The pod of a 120 kg drone needs the upper half of its outer shell, 60 a year. Take x aft, y from the centreline and z up from the plane where it is bonded edge to edge to the lower half. It is bonded over cross frames at x = -900, -696, -326 and 378 mm; the first, second and last are about 100, 142 and 126 mm in half width and 112, 146 and 103 mm high. It is also bonded to a ring at x = 438, and ends at x = 450. Inside, it is bonded to a 4 mm rib in the end of each wing root, at y = ±474.5, and to strips 20 mm wide that back the seam between the frames, from x = -1110 to -697 and from -470 to -160. At y = ±480 it meets the outer wings, whose section there runs from x = -129 to 342 and is 69 mm thick. The wings rise outward by 1.5°, so the edge of their skin lies at y = ±481 at z = 0 but at ±479.8 at its top, z = 47; leave a small gap. Fuel tanks inside reach z = 144 near x = 25. An internal spar carries the wing's bending, so the shell sees air loads of about 1.2 kPa, sun and rain.

The shell has to be smooth outside, light and weatherproof, but carries no wing bending. ASA sheet stands sunlight, and forming it in a hollow tool puts the true face outside, where the air and the wing joints need it. At 60 a year one such tool is cheap.

The wall is 2.2 mm. The skin runs from the nose tip at x = -1150 to 450, and stops at y = ±479.5, which leaves 1.5 mm to the leaning edge of the wing's skin at z = 0 and just under 0.3 mm at its top. The wing roots grow out of the body from about x = -520 and narrow to the wing's own section at the seam, with a 25 mm blend in the corner. Everything widens toward the parting plane, so the piece lifts straight out of the tool. The edge stands 0.08 mm off that plane, which is half the glue line. Inside, a small relief at the wing root's rear corner follows the way the sheet draws round it.

The part in FreeCAD (millimetres):

```python
"""Pod upper skin."""

import math

import FreeCAD as App
import Part
from FreeCAD import Vector

PORT, STARBOARD = SIDES = (-1, 1)
RIM = 0.08  # half of the bond line between two skins
POD_SKIN = 2.2
POD_FULLNESS = 2.7
POD_ROWS = [  # x, half width, height
    (-1150, 5, 5), (-1147, 12, 12), (-1140, 19, 20), (-1125, 28, 31), (-1100, 39, 44),
    (-1050, 58, 67), (-980, 80, 92), (-900, 102, 114), (-800, 125, 134), (-700, 144, 148),
    (-600, 159, 157), (-450, 175, 164), (-300, 184, 167), (-150, 186, 166), (0, 185, 161),
    (150, 175, 148), (300, 150, 124), (380, 130, 107), (450, 108, 90), (480, 98, 82),
]
ROOT_ROWS = [
    (85, -640, 440, 262, 16, 0.55), (125, -610, 440, 226, 16, 0.5), (160, -548, 434, 188, 15, 0.38), (182, -478, 426, 164, 15, 0.3),
    (205, -420, 416, 142, 14, 0.23), (232, -364, 402, 121, 14, 0.16), (262, -308, 390, 104, 14, 0.1), (300, -242, 375, 88, 14, 0.05),
    (350, -180, 360, 77, 14, 0.02), (400, -146, 350, 72, 14, 0), (440, -133, 345, 70, 14, 0), (480, -129, 342, 69, 14, 0),
    (515, -127, 340, 68, 14, 0),
]
ROOT_BLEND = 25
FIREWALL_X = 450
SEAM_Y = 480
SEAM_GAP = 0.5
TRAILING_EDGE = 1.5  # half its thickness
AFT = Vector(1, 0, 0)
OUT = Vector(0, 1, 0)


def handed(shape, side):
    """Pieces are drawn for starboard; the port piece is the mirror image."""
    return shape if side == STARBOARD else shape.mirror(Vector(0, 0, 0), OUT)


def block(x, y, z):
    """A box between two values on each axis."""
    return Part.makeBox(x[1] - x[0], y[1] - y[0], z[1] - z[0], Vector(x[0], y[0], z[0]))


def foil_height(u, thickness, camber, full, edge):
    """Height of the upper face of a NACA four-digit section at the share u of its chord."""
    naca = 10 * (0.2969 * math.sqrt(u) - 0.126 * u - 0.3516 * u**2 + 0.2843 * u**3 - 0.1036 * u**4)
    return 4 * camber * u * (1 - u) + thickness / 2 * (naca + 4 * full * u**3 * (1 - u)) + edge * u


def foil(y, nose, tail, thickness, camber, full, steps=12):
    shares = [(k / steps) ** 2 for k in range(steps + 1)]
    return [Vector(nose + u * (tail - nose), y, foil_height(u, thickness, camber, full, TRAILING_EDGE + 3 * full)) for u in shares]


def arch(x, half, height, fullness, steps=18):
    """Half a superellipse across x; a fullness of 2 is an ellipse."""
    turns = [math.pi * k / steps for k in range(steps + 1)]
    reach = [(abs(math.cos(t)) ** fullness + abs(math.sin(t)) ** fullness) ** (-1 / fullness) for t in turns]
    return [Vector(x, half * r * math.cos(t), height * r * math.sin(t)) for t, r in zip(turns, reach)]


def unit(v):
    return Vector(v).normalize()


def heading(points, k):
    if k == 0:
        return (points[1] * 4 - points[0] * 3 - points[2]) / 2
    if k == len(points) - 1:
        return heading(points[::-1], 0) * -1
    return (points[k + 1] - points[k - 1]) / 2


def curve(points):
    """A cubic spline through the points, one unit of parameter apart, with set end tangents."""
    last = len(points) - 1
    slopes, shares = [heading(points, 0)], [0.0]
    for k in range(1, last):
        shares.append(1 / (4 - shares[-1]))
        slopes.append(((points[k + 1] - points[k - 1]) * 3 - slopes[-1]) * shares[-1])
    slopes.append(heading(points, last))
    for k in range(last - 1, 0, -1):
        slopes[k] = slopes[k] - slopes[k + 1] * shares[k]

    after = [p + s / 3 for p, s in zip(points, slopes)]
    before = [p - s / 3 for p, s in zip(points, slopes)]
    inner = [after[k] * 2 - before[k + 1] for k in range(1, last)]
    poles = [points[0], after[0], *inner, before[last], points[last]]
    spline = Part.BSplineCurve()
    spline.buildFromPolesMultsKnots(poles, [4] + [1] * (last - 1) + [4], [float(k) for k in range(last + 1)], False, 3)
    return spline.toShape()


def inset(sections, wall, along):
    """Flat sections moved inward by the wall, square to the surface that they span."""
    if not wall:
        return sections
    moved = []
    for k, points in enumerate(sections):
        before, after = sections[max(k - 1, 0)], sections[min(k + 1, len(sections) - 1)]
        inside = 0 < k < len(sections) - 1
        ways = [unit(b - p) + unit(p - a) if inside else b - a for a, p, b in zip(before, points, after)]
        normals = [unit(heading(points, i).cross(way)) for i, way in enumerate(ways)]
        inward = -wall * math.copysign(1, normals[len(points) // 2].z)
        row = [p + n * inward for p, n in zip(points, normals)]
        level = sum(p.dot(along) for p in row) / len(row)
        row = [p + way * ((level - p.dot(along)) / way.dot(along)) for p, way in zip(row, ways)]
        if along.y:  # a trailing edge keeps a wall too
            tip = heading(row, len(row) - 1)
            row[-1] = row[-1] + tip * ((points[-1].x - wall - row[-1].x) / tip.x)
        moved.append([p if abs(was.z) > 1e-6 else Vector(p.x, p.y, 0) for p, was in zip(row, points)])  # rims stay on the parting
    return moved


def skirted(points, wall):
    """Closes the outline by a skirt that runs on past the parting."""
    first, last, skirt = points[0], points[-1], -(6 + wall)
    ends = [last, Vector(last.x, last.y, skirt), Vector(first.x, first.y, skirt), first]
    return Part.Wire([curve(points), *(Part.makeLine(a, b) for a, b in zip(ends, ends[1:]))])


def half_body(sections, wall, along):
    """What lies within a skin, less the wall."""
    wires = [skirted(points, wall) for points in inset(sections, wall, along)]
    return Part.makeLoft(wires, True, False, False, 8)


def fuselage(wall=0):
    return half_body([arch(*row, POD_FULLNESS) for row in POD_ROWS], wall, AFT)


def wing_root(wall=0):
    return half_body([foil(*row) for row in ROOT_ROWS], wall, OUT)


def pod_body(wall=0):
    """Fuselage and wing roots above the parting, blended where they meet."""
    root = wing_root(wall)
    body = fuselage(wall).fuse([handed(root, side) for side in SIDES])
    body = body.common(block((-2000, 2000), (-600, 600), (RIM / 2, 400))).Solids[0]
    creases = [
        e for e in body.Edges
        if e.CenterOfMass.z > 15 and abs(e.CenterOfMass.y) < 300 and e.CenterOfMass.x < ROOT_ROWS[0][2]
    ]
    return body.makeFillet(ROOT_BLEND + wall, creases)


def skin(body, wall, x, y):
    """The upper half of a body between x and y, hollowed to the wall."""
    return body().common(block(x, y, (RIM, 400))).cut(body(wall))


shell = skin(pod_body, POD_SKIN, (-2000, FIREWALL_X), (SEAM_GAP - SEAM_Y, SEAM_Y - SEAM_GAP))

corner_x = ROOT_ROWS[0][2] - POD_SKIN
across = Part.makeLine(Vector(corner_x, -200, 7), Vector(corner_x, 200, 7))
corners_inside = [v.Point for v in fuselage(POD_SKIN).common(across).Vertexes]
notch = Part.makeBox(2, 2, 15, Vector(-1, -1, -7.5))
for at in corners_inside:
    place = App.Placement(at, App.Rotation(Vector(0, 0, 1), 45))
    shell = shell.cut(notch.transformed(place.toMatrix()))  # the sheet draws round the trailing edge's corner

result = shell
Part.show(result)
```
